- Supports the top of a vertical lift screw above its belt pulley, and carries a brake.
- Datum: screw axis, at the belt's mid-height. The belt leaves forward.
- Behind: a 4 mm plate, its face 18 mm from the axis, with 6.6 mm holes 30 mm to each side and 6 mm up.
- Pulley flanges: 28 mm across, top at 10 mm. A 16 mm nut above them ends at 16 mm. The belt's two runs together are 28 mm wide.
- Screw heads lie below, up to -13.8 mm.
- The screw's 8 mm journal runs from 18 to 46 mm and takes a bearing 8 x 19 x 6.
- Brake: its foot is at 28 mm, with M4 screws 23 mm to each side; 1.3 N m.
- Load: the bearing takes 140 N forward.
- Dry, indoors. 50 a year.

The bearing must sit above the pulley while the belt runs out underneath, so the block is a bridge on two legs. It is milled from 6061, which keeps the bearing seat square to the fixing face, and left bare: dry indoor air asks for no coat, and anodising 0.01 mm thick would close the seat by about 0.01 mm.

The block measures 80 x 36 mm and stands from -4 to 28 mm. Its opening is 40 mm wide, which leaves 6 mm beside the flanges, and its roof at 18 mm clears the nut by 2 mm. The roof is 10 mm thick: a 6 mm deep seat and a 4 mm shoulder with a 16 mm hole. The seat is bored to 18.99 mm for a light press fit.

Two M6 threads in the back, 14 mm deep, take screws through the plate; its clearance holes let the block settle sideways on the screw's axis. Forward and back nothing gives, so the seat's 18 mm from the back is milled to within 0.05 mm. Two M4 threads in the top hold the brake. At 46 mm apart they see 1.3 / 0.046 = 28 N each.

The model, in CadQuery:

```python
"""Steady block. It stands astride the pulley, and its bearing takes the belt's pull from above. Its back lies on y = 0, and +y is forward; z is the height above the floor, so the brief's datum lies at (0, 18, 1682)."""

import cadquery as cq

PITCH = {3: 0.5, 4: 0.7, 5: 0.8, 6: 1, 8: 1.25}
TAP_DRILL = {3: 2.5, 4: 3.3, 5: 4.2, 6: 5, 8: 6.8}
DEPTH = {4: 8, 5: 14, 6: 14, 8: 20}  # of blind threads
LEAD_IN = 0.4
BEAM_TOP = 1700
SCREW_H = 18
BLOCK = (80, 36, 24)
BLOCK_SCREWS = 60
TOP_BEARING = (8, 19, 6, 11.5)
TOP_SEAT = 18.99
STEADY, STEADY_ARCH = (1678, 1710), (40, 9)  # the block over the pulley: foot and top; width and radius of its arch
BRAKE_SCREWS = 46


def tap(body, plane, d, depth, points):
    """Blind threads, drilled three pitches deeper."""
    body = body.copyWorkplane(plane).pushPoints(points).hole(d, depth)
    return body.copyWorkplane(plane).pushPoints(points).hole(TAP_DRILL[d], depth + 3 * PITCH[d])


STEADY_SCREW_Z = (STEADY[0] + BEAM_TOP) / 2 - 1
STEADY_SCREWS = [(i * BLOCK_SCREWS / 2, STEADY_SCREW_Z) for i in (-1, 1)]
TOP_ROOM = TOP_BEARING[1] - 3


def steady_outline():
    wide, (foot, top), half = BLOCK[0], STEADY, STEADY_ARCH[0] / 2
    right = [(half, BEAM_TOP), (half, foot), (wide / 2, foot), (wide / 2, top)]
    return cq.Workplane("XZ").polyline(right + [(-x, z) for x, z in right[::-1]]).close()


BRAKE_HOLES = [(i * BRAKE_SCREWS / 2, 0) for i in (-1, 1)]

back = cq.Workplane("XZ")
top = cq.Workplane("XY", origin=(0, SCREW_H, STEADY[1]))

block = (
    steady_outline()
    .extrude(-BLOCK[1])
    .edges("|Y")
    .edges(cq.selectors.BoxSelector((-BLOCK[0], -1, BEAM_TOP - 1), (BLOCK[0], BLOCK[1] + 1, BEAM_TOP + 1)))
    .fillet(STEADY_ARCH[1])
)
# Fitting bore with a lead-in.
block = block.copyWorkplane(top).cboreHole(TOP_ROOM, TOP_SEAT, TOP_BEARING[2])
block = block.faces(">Z").edges("%CIRCLE").chamfer(LEAD_IN)
block = tap(block, back, 6, DEPTH[6], STEADY_SCREWS)
block = tap(block, top, 4, DEPTH[4], BRAKE_HOLES)

result = block
```
